A mains meter needs the front half of its case, V-0 and finger-safe, 100,000 a year. Measured from the centre of the meter's back (x right, y up, z forward), it closes on a 54 × 80 mm base at z 19.3, held by barbs 3.9 mm wide at y ±23.5, z 23, standing 0.6 mm beyond x ±25.7, under a 50 N pull; beyond z 53.6 it must pass a 46 mm high panel window. It carries a 49.6 × 41 mm display board, front face at z 53.8, with a 32 × 29 mm view in the centre and a 3.5 mm button at x 21.2 reaching z 64.8, a 49 × 40 × 1 mm clear window, and half of a 12.4 mm cable sleeve along y at x 10, z 19.3; wires enter both ends at z 21.4, in line with terminal screws at x −19.2 and −9.0, y ±31, whose housings end at z 40.2 and which take an insulated PH1 screwdriver.

Everything here opens either forward or toward the rim, so one moulding in PC-ABS V0 with 1.3 mm walls does it, with slides only for the side windows that catch the barbs. Those windows are 4.5 × 2.5 mm.

The nose is 45 mm high at its root, 0.5 mm clear of the panel on each side, and 0.5° of draft narrows it forward. The shoulders stop at z 48.4.

The wire entries, 5 × 4.2 mm, are notched into the rim and need no slide. Tubes with a 6.5 mm bore lead the screwdriver down to 0.6 mm above the terminal housings, so a finger cannot reach the screws.

Three bosses with 1.75 mm pilot holes take the display board's screws. The front has a 1 mm recess that sets the window flush. A raised land round the 4.1 mm button hole lengthens the path over the surface to the live switch behind.

The part in CadQuery (millimetres):

```python
"""Cover."""

import cadquery as cq
from math import radians, tan

WIDTH, HEIGHT, DEPTH = 54, 80, 64
SEAM = 19.3
WALL, RIB, PLAY = 1.3, 1.0, 0.1
CORNER, EDGE = 0.6, 0.3
DRAFT = 0.5
SLOPE = tan(radians(DRAFT))
NOSE = 45  # DIN 43880
SHOULDER, BEVEL_Y, BEVEL_ANGLE, BEVEL_R = 48.4, 33.8, 35, 5
SNAP_Y, SNAP_W, SNAP_Z, SNAP_H = 23.5, 4.5, 22.8, 2.5
RIB_OUT = 2
SADDLE_PITCH = 7
CABLE_X, CABLE_D = 10, 11
SLEEVE_D = 12.4
SLEEVE_L = 78.4
SLEEVE_END_PLAY = 0.4
ENTRY_X, ENTRY_PITCH, ENTRY_W, ENTRY_H = -14.1, 10.16, 5, 4.2  # 0.4 inch terminal pitch
POWER_T = 1.6
POWER_Z = 8.4
POWER_TOP = POWER_Z + POWER_T
DISPLAY_TOP = 53.8
DISPLAY_SCREWS = [(21.5, 13), (21.5, -13), (-21.8, 0)]
BOSS_D = 4.6
PILOT_D = 1.75
PILOT_L = 6.6
TERMINAL_Y = 31
WIRE_Z = SEAM + ENTRY_H / 2
WIRE_H = 3.5
CLAMP_L = 12
HEAD_H = 2.4
BAR_T = 1
MOUTH_Z = WIRE_Z - POWER_TOP
BAR_Z = MOUTH_Z + WIRE_H / 2
HEAD_Z = BAR_Z + BAR_T + CLAMP_L
CELL_H = HEAD_Z + HEAD_H + 0.3
TOWER_H = CELL_H + WALL
DRIVER_D = 6.5
TUBE_Z = POWER_TOP + TOWER_H + 0.6
POLES = [(ENTRY_X + i * ENTRY_PITCH / 2, j * TERMINAL_Y) for j in (-1, 1) for i in (-1, 1)]
VIEW_W, VIEW_L, BEZEL_H = 32, 29, 1.6
WINDOW_W, WINDOW_L, WINDOW_T, WINDOW_R, NOTCH_X, NOTCH_W = 49, 40, 1, 1, 18, 6.4
BUTTON_X = 21.2
BUTTON_HOLE = 4.1
CABLE_PLANE = cq.Plane.XZ(origin=(CABLE_X, 0, SEAM))


def level(z):
    return cq.Workplane("XY", origin=(0, 0, z))


def rounded_rect(width, length, radius):
    return cq.Sketch().rect(width, length).vertices().fillet(radius)


def cover_form(inset=0):
    """The cover as a solid; with an inset, the room inside its walls."""
    end = HEIGHT / 2 + 1
    side = [(end, 0), (end, SHOULDER - (end - BEVEL_Y) * tan(radians(BEVEL_ANGLE))), (BEVEL_Y, SHOULDER),
            (NOSE / 2, SHOULDER), (NOSE / 2 - SLOPE * (DEPTH - SHOULDER), DEPTH - WINDOW_T if inset else DEPTH)]
    profile = (
        cq.Workplane("YZ", origin=(-WIDTH, 0, 0))
        .polyline(side + [(-y, z) for y, z in reversed(side)])
        .close()
    )
    if inset:
        profile = profile.offset2D(-inset, "intersection")
    profile = (
        profile.extrude(2 * WIDTH)
        .edges("|X")
        .filter(lambda e: abs(abs(e.Center().y) - BEVEL_Y) < 1)
        .fillet(BEVEL_R - inset)
    )
    return (
        level(SEAM)
        .placeSketch(rounded_rect(WIDTH - 2 * inset, HEIGHT - 2 * inset, CORNER))
        .extrude(DEPTH, taper=DRAFT)
        .intersect(profile)
    )


def drafted_rib(x, y, width, length, bottom, top):
    """A rib that widens upwards, with sharp corners."""
    growth = 2 * SLOPE * (top - bottom)
    return (
        cq.Workplane("XY", origin=(x, y, bottom))
        .rect(width, length)
        .workplane(offset=top - bottom)
        .rect(width + growth, length + growth)
        .loft(ruled=True)
    )


def cable_way():
    """The cable hole, with the sleeve's seat behind it."""
    seat = cq.Workplane(CABLE_PLANE).cylinder(SLEEVE_L + SLEEVE_END_PLAY, SLEEVE_D / 2 + PLAY)
    return cq.Workplane(CABLE_PLANE).cylinder(2 * HEIGHT, CABLE_D / 2).union(seat)


def wire_entries():
    return (
        cq.Workplane("XZ", origin=(ENTRY_X, HEIGHT, WIRE_Z))
        .placeSketch(cq.Sketch().rarray(ENTRY_PITCH, 1, 2, 1).trapezoid(ENTRY_W, ENTRY_H, 87.5))
        .extrude(2 * HEIGHT)
    )


def snap_windows():
    """The windows of the cover's two sides."""
    return (
        level(SNAP_Z + SNAP_H / 2)
        .rarray(WIDTH, 2 * SNAP_Y, 2, 2)
        .box(4 * WALL, SNAP_W, SNAP_H)
    )


def driver_holes():
    return level(TUBE_Z).pushPoints(POLES).circle(DRIVER_D / 2).extrude(SHOULDER - TUBE_Z, taper=-DRAFT)


# screwdriver tubes, saddles for the sleeve, bosses and a bezel for the display
inside = level(TUBE_Z).pushPoints(POLES).circle(DRIVER_D / 2 + RIB).extrude(SHOULDER - TUBE_Z, taper=-DRAFT)
for i in (-1, 1):
    for j in (-1, 1):
        inside = inside.union(
            drafted_rib(CABLE_X + i * SADDLE_PITCH / 2, j * (HEIGHT - 2 * WALL - RIB_OUT) / 2,
                        RIB - 0.1, RIB_OUT + 0.2, SEAM, SHOULDER)
        )
inside = inside.union(
    level(DISPLAY_TOP).pushPoints(DISPLAY_SCREWS).circle(BOSS_D / 2).extrude(DEPTH - DISPLAY_TOP, taper=-DRAFT)
)
for x, y in DISPLAY_SCREWS:
    rib_x = x + BOSS_D / 2 if x > 0 else x - BOSS_D / 2
    inside = inside.union(drafted_rib(rib_x, y, BOSS_D, RIB, DISPLAY_TOP, DEPTH))
inside = inside.union(
    level(DEPTH - WINDOW_T)
    .placeSketch(rounded_rect(VIEW_W + 2 * RIB, VIEW_L + 2 * RIB, 1 + RIB))
    .extrude(-WALL - BEZEL_H)
)
inside = inside.intersect(cover_form(WALL / 2))

cover = (
    cover_form()
    .faces(">Z")
    .edges()
    .fillet(EDGE)
    .cut(cover_form(WALL))
    .union(inside)
    .cut(cable_way())
    .cut(wire_entries())
    .cut(driver_holes())
    .cut(snap_windows())
)
cover = cover.cut(level(DISPLAY_TOP).pushPoints(DISPLAY_SCREWS).circle(PILOT_D / 2).extrude(PILOT_L))

# a land round the button lengthens the creepage to the switch
land = (
    level(DEPTH)
    .center(NOTCH_X + 2 * PLAY + NOTCH_W, 0)
    .slot2D(2 * NOTCH_W, NOTCH_W - 4 * PLAY)
    .extrude(-WINDOW_T)
)
window = (
    level(DEPTH)
    .placeSketch(rounded_rect(WINDOW_W + 4 * PLAY, WINDOW_L + 4 * PLAY, WINDOW_R))
    .extrude(-WINDOW_T)
    .cut(land)
)
view = level(DEPTH).placeSketch(rounded_rect(VIEW_W, VIEW_L, 1)).extrude(-WINDOW_T - WALL - BEZEL_H)
button = level(DEPTH).center(BUTTON_X, 0).circle(BUTTON_HOLE / 2).extrude(-WINDOW_T - WALL - BEZEL_H)

result = cover.cut(window).cut(view).cut(button)
```
